- Joins shoulder and elbow of a 10 kg robot arm with a reach of about 1.46 m. Power and signal cables lie slack inside.
- Datum: the shoulder-side end face. The elbow's shoulder is 429 mm from it.
- At both ends a spigot 124.8 mm across and 28 mm long enters the tube. The parts beyond are 130 mm across, and the surface should run through.
- Each spigot takes a 6 mm dowel from outside, 14 mm from the end face. The two must lie on one line, because they set the elbow's axis parallel to the shoulder's.
- Peak moment 430 N m, in bending or twist; about 331 N m when holding the load at full stretch. Sag at the tool matters more than strength.
- Knocks against machines; painted white like its neighbours.
- 100 a year.

Drawn or extruded 6061 tube, 130 mm outside with a 3 mm wall, needs only its ends turned. With I = 2.4 million mm⁴, 331 N m along the whole length bends it by 0.85 mrad, which is about 0.9 mm at the tool, 1.06 m from the tube's middle.

Both ends are faced and bored to 125 mm for 29 mm. The spigots then have about 0.09 mm all round for adhesive, and 1 mm of depth to spare so that the end faces meet. The bond covers some 11,000 mm²; 430 N m of twist puts only 0.6 MPa on it. The bored ends keep a 2.5 mm wall, where 430 N m of bending gives 14 MPa away from the pin holes.

Two 6.1 mm holes, 14 mm from each end, are drilled on one line in one clamping. They clock the two joints while the adhesive sets, and the dowels back up the bond afterwards.

CAD program (OpenSCAD, mm):

```openscad
// Upper arm tube. Both ends are faced and bored.

$fn = 192;
eps = 0.01;

LEAD = 0.5;  // lead-in chamfer
UPPER_ARM = 700;

// The collar at the shoulder
band_l = 33;
flare = 57;
tube_d = 130;
tube_wall = 3;
seat_d = 125;  // the tube's bored ends

LINK_PIN = 6;
LINK_PIN_PLAY = 0.1;
LINK_PIN_ANGLE = 180;
LAP = 28;
SHOULDER_REACH = 100;
ELBOW_REACH = 81;
UPPER_TUBE = UPPER_ARM - SHOULDER_REACH - band_l - flare - ELBOW_REACH;

length = UPPER_TUBE;
outer = tube_d / 2;
bore = tube_d / 2 - tube_wall;
seat = seat_d / 2;
depth = LAP + 1;

module tube() {
    rotate_extrude()
        polygon([
            [seat + LEAD, 0],
            [outer, 0],
            [outer, length],
            [seat + LEAD, length],
            [seat, length - LEAD],
            [seat, length - depth],
            [bore, length - depth - 1],
            [bore, depth + 1],
            [seat, depth],
            [seat, LEAD]
        ]);
}

// On one line, which sets the joints at the tube's ends parallel.
module tube_pins() {
    for (z = [LAP / 2, length - LAP / 2])
        rotate([0, 0, LINK_PIN_ANGLE])
            translate([outer - 2 * tube_wall, 0, z])
                rotate([0, 90, 0])
                    cylinder(d = LINK_PIN + LINK_PIN_PLAY, h = 2 * tube_wall + eps);
}

difference() {
    tube();
    tube_pins();
}
```
